Two of these carry a pocket drafting ruler over paper, one at each end of a common axle. Take x from the ruler's middle, outward.

- Axle: 3 mm rod ending at x 46.1, with a 3.08 mm straight knurl from 41.1 to 43.1. The roller is pushed on from outside and must stop by itself.
- The axle's centre is 6.5 mm above the ruler's underside, which should ride 0.5 mm off the paper.
- Inboard, a plastic bearing rib has its face at x 35.95. Leave 0.1 to 0.2 mm there.
- Outboard, the housing wall is at x 51.7. In an end knock it should take over before the rib has bent 0.2 mm.
- The side walls are 15 mm apart, and the roof is 8.5 mm above the axle.
- It must grip paper under 4 to 100 N. The diameters of a pair must match within 0.05 mm.
- 100,000 a year.

Riding height fixes the diameter: 2 × (6.5 + 0.5) = 14 mm. C360 brass turns cleanly and takes a knurl. Treads, hub and bore are cut in one chucking, so they run true to each other.

The tread is 10 mm wide, with a waist 11.5 mm across that leaves two bands. Both are knurled to grip the paper.

The bore is blind and 10 mm deep from the hub end. The axle bottoms in it and puts the hub's face at x 36.1, 0.15 mm from the rib. The hub is only 4.5 mm across, which keeps the rubbing radius small, and 4.5 mm long, which holds the tread away from the rib.

A nose 3.5 mm across and 0.8 mm long ends at x 51.4, 0.3 mm from the wall. In a knock the opposite rib therefore gives about 0.15 mm before the wall takes the load.

CAD program (CadQuery, mm):

```python
"""Roller. The hub points to +z, toward the ruler's middle; z 0 is the tread's outer face, at x 50.6."""

import cadquery as cq

AXLE_D = 3
ROLLER_D, ROLLER_W, ROLLER_CHAMFER = 14, 10, 0.3
WAIST_D, WAIST_R = 11.5, 1.9
HUB_D, HUB_L = 4.5, 4.5
NOSE_D, NOSE_L = 3.5, 0.8  # in a knock it meets the housing wall and spares the rib
BORE_DEPTH = 10  # blind: each roller is pressed on until the axle bottoms
BREAK = 0.15  # broken edges

waist = (
    cq.Workplane("XZ")
    .moveTo(WAIST_D / 2 + WAIST_R, ROLLER_W / 2)
    .circle(WAIST_R)
    .revolve(360, (0, 0, 0), (0, 1, 0))
)

# The diamond knurl is rolled into both bands on the lathe and drawn smooth
roller = (
    cq.Workplane("XY")
    .circle(ROLLER_D / 2)
    .extrude(ROLLER_W)
    .edges("%CIRCLE")
    .chamfer(ROLLER_CHAMFER)
    .cut(waist)
    .faces(">Z")
    .workplane()
    .circle(HUB_D / 2)
    .extrude(HUB_L)
    .faces(">Z")
    .edges()
    .chamfer(BREAK)
    .faces("<Z")
    .workplane()
    .circle(NOSE_D / 2)
    .extrude(NOSE_L)
    .faces(">Z")
    .workplane()
    .hole(AXLE_D, BORE_DEPTH)
)

result = roller
```
